Each needle of a static-eliminator bar draws its current through the insulation of a high-voltage core, and this part picks that current up. The core is silicone, 4.5 mm across on a 2 mm conductor at 5.6 kV, 50 Hz; the part must slide onto it with grease and pass 5 to 8 µA if its needle is earthed. Counted from the needle's centreline along the core, insulating webs stand at ±9 mm, and their barrels, 5.6 mm inside, end at ±1.35 mm. Between the barrels, two cheeks 4 mm wide and 5.9 mm apart must keep the part from turning. The needle is 0.7 mm across and 3.8 mm long, and its tip must stand 6.7 mm from the core's axis. An earthed 15 mm bore surrounds everything, and there is ozone. The yearly need is 40,000.

The current depends on how much of the core is covered. A sleeve 16 mm long gives 3.4 pF, and so 6.0 µA, with a little more from the fields at its ends. It leaves 1 mm to the web at each end.

The sleeve has a 4.6 mm bore, 0.1 mm over the core for the grease, and a 0.4 mm wall that fits inside the barrels. A collar 8 mm across and 2.5 mm wide gives the needle something to sit in. Its two flats, 5.8 mm apart, lie between the cheeks and limit turning to about 1.4° each way.

The needle's blind hole is 1.1 mm deep. Its floor, 2.9 mm from the axis, sets the tip at 6.7 mm and leaves 0.6 mm of metal above the bore.

At 40,000 a year I turn the ring from 8 mm phosphor bronze bar on an automatic lathe with driven tools, which also mill the flats and drill the needle's hole. The 4.6 mm bore is drilled and reamed after these cuts, so that the 0.4 mm wall needn't bear them, and the ring is then tumbled. Cold heading is no choice here: a punch driven through 16 mm of so thin a sleeve would burst it. The sleeve's ends and the collar's rim are rounded, since sharp edges would start corona there.

The part in OpenSCAD (millimetres):

```openscad
// Coupling ring.

$fn = 96;

PITCH = 20;
EDGE_R = 0.4;
BORE = 15;
RING_D = 5.4;
RING_L = 16;
RING_R = 0.15;
RING_BORE = 4.6;  // threaded on with insulating grease, which fills the play
COLLAR_D = 8;
COLLAR_W = 2.5;
COLLAR_AF = 5.8;  // two flats between the cheeks keep the ring from turning
NEEDLE_D = 0.7;
NEEDLE_SEAT = 1.1;  // crimped in a blind hole, whose floor sets the tip's height
eps = 0.01;

// sleeve and collar, their edges rounded against corona
module half() {
    translate([RING_BORE / 2, -RING_L / 2])
        offset(r = RING_R) offset(delta = -RING_R)
            square([(RING_D - RING_BORE) / 2, RING_L]);
    hull() {
        translate([RING_BORE / 2, -COLLAR_W / 2])
            square([(COLLAR_D - RING_BORE) / 2 - EDGE_R, COLLAR_W]);
        for (side = [-1, 1])
            translate([COLLAR_D / 2 - EDGE_R, side * (COLLAR_W / 2 - EDGE_R)])
                circle(r = EDGE_R);
    }
}

module ring() {
    difference() {
        intersection() {
            rotate([0, 90, 0])
                rotate_extrude()
                    half();
            cube([PITCH, COLLAR_AF, BORE], center = true);
        }
        translate([0, 0, COLLAR_D / 2 - NEEDLE_SEAT])
            cylinder(d = NEEDLE_D, h = NEEDLE_SEAT + eps);
    }
}

ring();
```
